The motor that turns our robot's base is lifted out through an opening in the turret's deck. Design the lid, which should also cover two holes for a grease gun.

Dimensions run from the turning axis, x forward. The opening goes from x = -186 to -44 and y = ±70. The grease holes are Ø20, at x = -28, y = ±84. The deck has four M6 threads at x = -197 and -33, y = ±56.

The deck is flat between two upright cheeks at y = ±116. At the back its seat ends at x = -210 and is only 180 mm wide. Behind x = 0 the robot's arm swings past 35 mm above the deck. Chips, grinding dust and coolant fall on the lid; it carries nothing. A fitter takes it off for each greasing. We need 400 a year.

One lid should cover three openings, so that a single set of four screws gives access to motor and grease points. It is a flat 2 mm sheet of S235, laser-cut and painted. Only its gasket pushes on it, and flat sheet with low screws stays far below the passing arm.

Bare on the casting, the lid would let coolant creep under it and drip on the motor. So a gasket of closed-cell nitrile foam, 3 mm thick, is glued to its underside: cut to the lid's outline, and open at the motor's opening and the grease holes. Its screw holes are only Ø5, so that the foam closes round the screws. These are M6 x 12 button heads, tightened until the foam is about 2 mm thick. That leaves 8 mm of each screw in its thread, and the heads stand about 7 mm above the deck.

The outline follows what lies under it. In front it is 204 mm wide, which laps the outer edges of the grease holes by 8 mm and still leaves 14 mm to each cheek for fingers. It narrows to 172 mm towards the back, where the seat is only 180 wide. From front to back it measures 200 mm and stops 2 mm short of the seat's rear edge.

The holes are Ø7, slightly wider than usual for M6, because the threads are drilled in a large casting. The corners are rounded to 6 mm for the fitter's hands.

The part in OpenSCAD (millimetres):

```openscad
// Motor hatch.

$fn = 96;

CLEAR_M6 = 6.6;  // ISO 273, medium
SHEET_T = 2;
CORNER_R = 6;
HATCH_HOLES = grid(82, 56, [-115, 0]);

half = [[-8, 102], [-110, 102], [-150, 86], [-208, 86]];
corners = concat(half, [for (i = [len(half) - 1:-1:0]) [half[i][0], -half[i][1]]]);

function grid(half_u, half_v, centre = [0, 0]) =
    [for (a = [-1, 1], b = [-1, 1]) centre + [a * half_u, b * half_v]];

// A face from corners, all rounded with the same radius, inner and outer.
module outline(corners, radius) {
    offset(r = radius) offset(delta = -radius)
        offset(r = -radius) offset(delta = radius)
            polygon(corners);
}

module make_plate(corners, radius, thickness, d, points) {
    linear_extrude(height = thickness)
        difference() {
            outline(corners, radius);
            for (p = points)
                translate(p) circle(d = d);
        }
}

make_plate(corners, CORNER_R, SHEET_T, CLEAR_M6 + 0.4, HATCH_HOLES);  // the foam gasket is glued to the face at z = 0
```
